The measuring cell of a liquid detector draws out through the case front on this plate. Positions are x (right), z (up) in mm from the axis of the cell block's bore; depths are from the block's front face.

- Bore: 30 mm. The plate centres the cell in it and keeps out room light.
- M4 threads in the block: (-12.5, 16), (-12.5, -16), (11.5, -16).
- Their screws must stay on the plate when undone. Each has a 3 mm neck, 24 long, and a 6 mm threaded tip.
- Cell arm: screwed to a face 8 behind, with M3 at (-5.5, 7) and (1.5, 7).
- Case front: 12 ahead. Cover its opening, 42 wide and 47.5 high, centred on (1.75, 0).
- Two 1.59 mm tubes come forward at (0, -8.5) and (0, -11.5), turn down 18.5 and 15 ahead, and leave below. Silicone seals them at the bore.
- Drips of methanol and acetonitrile.
- 600 a year.

One part has to centre the cell, seat on the block, close the case and let two tubes out. I mill it from 6061 aluminium. Spigot, seat and holes are cut from the back in one set-up, so the cell stands square to the block. The front is powder coated.

The spigot is 29.9 mm across and 8 mm long, which leaves 0.05 mm all round. Behind the front a boss of 40.5 x 46 mm passes the case opening with 0.75 mm to spare and seats on the block. It is 13.5 mm long, so the front stays 1.5 mm off the case and never bears on it. The front, 47 x 69.5 mm, overlaps the opening on every side.

Boss and front together are 24 mm thick, to suit the screws' necks. Each screw hole is threaded M4 for its first 6 mm and 4.5 mm wide behind, so the tip is trapped once it has been screwed through.

A 9 mm slot, open at the bottom, takes tubes and silicone. It stops 3 mm behind the front face, which stays closed.

CAD program (CadQuery, mm):

```python
"""Cell plate.

The axis of the block's bore lies at x = 0, z = -4, and the block's front face at y = -47; forward is -y.
"""

import cadquery as cq

PITCH = {2: 0.4, 2.5: 0.45, 3: 0.5, 4: 0.7, 4.83: 0.794, 5: 0.8, 7: 0.75}
CLEAR = {2: 2.4, 3: 3.4, 4: 4.5}
CELL_FRONT, CELL_BACK, CELL_FLANGE, CELL_SPIGOT = -71, -60.5, -47, -39
CELL_BOSS = ((-18.5, 22), (-27, 19))
CELL_BORE = 30
CELL_BORE_Z = -4
CELL_ROUND = 2
SPIGOT_D = CELL_BORE - 0.1
TUBE_WAY = CELL_FRONT + 3
TUBE_SLOT = ((-4.5, 4.5), (-50, -9))
CELL_SCREWS = [(-12.5, 12), (-12.5, -20), (11.5, -20)]
CELL_GRIP = CELL_FLANGE - CELL_FRONT
CELL_THREAD = 6
ARM_SCREWS = [(-5.5, 3), (1.5, 3)]


def rod(d, length, back, places):
    """Cylinders that run forward from y = back, at the (x, z) places."""
    return cq.Workplane("XZ", origin=(0, back, 0)).pushPoints(places).circle(d / 2).extrude(length)


def tapped(part, d, depth, back, places):
    """A blind thread, with the tap drill three pitches deeper."""
    return part.cut(rod(d, depth, back, places)).cut(
        rod(d - PITCH[d], depth + 3 * PITCH[d], back, places)
    )


def forward(xs, zs, back, front, r):
    """A block that is drawn from y = back to y = front."""
    return (
        cq.Workplane("XZ", origin=(0, back, 0))
        .center(sum(xs) / 2, sum(zs) / 2)
        .rect(xs[1] - xs[0], zs[1] - zs[0])
        .extrude(back - front)
        .edges("|Y")
        .fillet(r)
    )


plate = forward((-21, 26), (-40, 29.5), CELL_BACK, CELL_FRONT, r=6)
plate = plate.faces("<Y").edges().fillet(CELL_ROUND)
plate = plate.union(forward(*CELL_BOSS, CELL_FLANGE, CELL_BACK, r=5))
plate = plate.union(rod(SPIGOT_D, CELL_SPIGOT - CELL_FLANGE, CELL_SPIGOT, [(0, CELL_BORE_Z)]))
plate = plate.cut(forward(*TUBE_SLOT, CELL_SPIGOT, TUBE_WAY, r=4.4))  # way out for the capillaries
plate = plate.cut(rod(4, CELL_GRIP, CELL_FLANGE, CELL_SCREWS))  # this thread keeps the screw captive
plate = plate.cut(rod(CLEAR[4], CELL_GRIP - CELL_THREAD, CELL_FLANGE, CELL_SCREWS))
plate = tapped(plate, 3, 6, CELL_SPIGOT, ARM_SCREWS)

result = plate
```
